At the foot of a robot's hollow leg a shaft turns the ladle just above molten aluminium. This piece holds the shaft's bearing on the leg's outer side. Datum: the leg's outer face, on the shaft's axis.

The leg is a rectangular steel tube with 4 mm walls. The face is 80 mm wide, flat over its middle 64 mm, and has a 33 mm hole on the axis. The bearing is a flanged dry bush, 25 × 32 mm, that reaches 26 mm in behind its flange and must end no more than 3 mm inside the tube's wall. The shaft presses on it with up to 6 kN. On the leg's other side a second bearing has a 45 mm seat on the same axis, and both must be in line. The foot may reach 280 °C. Twelve are needed a year.

A 4 mm tube wall cannot hold a bush under 6 kN, so it gets a thick ring on the outside. I turn the ring from S355 bar and weld it to the leg. At 280 °C a welded steel joint holds where glue or a light-metal housing would not.

The length follows from the bush: 19 mm of boss, 4 mm of wall and 3 mm of overhang make up its 26 mm. The diameter is 62 mm, just inside the tube's 64 mm of flat, so the ring lies flat all round. That leaves 15 mm of steel around the finished 32 mm bore, which keeps its shape under the press fit.

Welding would pull a finished seat out of line. The final bore is therefore cut on the welded leg, through the 45 mm seat on the far side, which lets the tool for 32 mm pass. Both seats then share one axis. A ring turned to 32 mm before welding would leave that cut no metal, so I turn it to a 29 mm bore, 1.5 mm a side under size. The final bore also takes away the small chamfers at the ends of the 29 mm bore, so the 0.8 mm lead-in at the bush's mouth is cut after it.

CAD program (FreeCAD, mm):

```python
"""Outer boss."""

import FreeCAD as App
import Part
from FreeCAD import Vector

LEAD = 0.8  # lead-in chamfer
TOE_BOSS = 62
OUTER_BOSS = (25, 32, 19)
BORE_STOCK = 1.5  # a side, for the final bore on the welded leg

size = OUTER_BOSS

_, bore, length = size
boss = Part.makeCylinder(TOE_BOSS / 2, length)
boss = boss.cut(Part.makeCylinder(bore / 2 - BORE_STOCK, length))  # the bush's lead-in is cut after the final bore

# every outer corner chamfered, at both ends of the boss and the bore
rims = [e for e in boss.Edges if isinstance(e.Curve, Part.Circle)]
boss = boss.makeChamfer(LEAD, rims)

result = boss
Part.show(result)
```
